- Job: the journal on which one end of a tilt link swings, beside a side plate of a glass lifter.
- Side plate: aluminium, 12.7 thick, with an 18 mm reamed hole. Its near face is the datum.
- Link: lies from 5 to 17.7 off the datum. Its dry bush has a 20 mm bore, is 11.5 long, and has a flange 30 across and 1.5 thick on the plate's side.
- An M12 countersunk screw comes through from the plate's far side. Its conical head ends 5.3 mm short of the datum. A 30 mm washer and a nut close the stack beyond the link.
- Load: 7.2 kN across the journal, at the middle of the link.
- Slow swinging by hand, outdoors, without grease.
- 1,200 a year.

The link pushes 11.4 mm off the plate, so the sleeve has to carry shear and a moment of 7.2 kN x 11.4 mm = 82 N m at the plate's face. It is turned from 42CrMo4 bar and zinc plated.

Shear goes through an 18 mm spigot, 6.5 long, in the reamed hole: 7.2 kN over 136 mm² is 53 MPa. The screw therefore only clamps. The moment goes through a foot 30 across and 3 thick. The hole pushes back on the spigot about 3 mm behind the plate's face, so the foot has to hold 7.2 kN x 14.4 mm = 104 N m. Its ring of contact stays closed as long as the screw pulls more than about 20 kN.

The journal is 0.04 under the bush's bore. At 18.2 overall from the plate, it leaves the link 1 mm of side play when the nut is tight.

The bore is 12.2 for the screw. It opens to 15 over the last 1.5 mm of the spigot, because the screw's conical head reaches in there.

The model, in CadQuery:

```python
"""Pivot sleeve. Its foot is clamped to the side plate at z = 0, and its spigot takes the link's force in the plate's reamed hole."""

import cadquery as cq

CLEAR = {2.5: 2.9, 3: 3.4, 4: 4.5, 5: 5.5, 6: 6.6, 8: 9, 12: 12.2, 16: 16.5}
edge_break = 0.5
inner_bush = (20, 23, 11.5, 30)
inner_m = 12
sleeve_len, sleeve_play, sleeve_foot, sleeve_foot_t, sleeve_spigot, sleeve_spigot_len, sleeve_mouth, sleeve_mouth_deep = 18.2, 0.04, 30, 3, 18, 6.5, 15, 1.5


def turned(profile):
    """A body of revolution about z from (radius, height) points."""
    return cq.Workplane("XZ").polyline(profile).close().revolve(360, (0, 0), (0, 1))


r, spigot_r, bore, foot = (inner_bush[0] - sleeve_play) / 2, (sleeve_spigot - sleeve_play) / 2, CLEAR[inner_m] / 2, sleeve_foot / 2
end, mouth = -sleeve_spigot_len, sleeve_mouth / 2

result = turned([(bore, end + sleeve_mouth_deep), (mouth, end + sleeve_mouth_deep), (mouth, end), (spigot_r - edge_break, end), (spigot_r, end + edge_break), (spigot_r, 0), (foot, 0), (foot, sleeve_foot_t), (r, sleeve_foot_t),
               (r, sleeve_len - edge_break), (r - edge_break, sleeve_len), (bore, sleeve_len)])
```
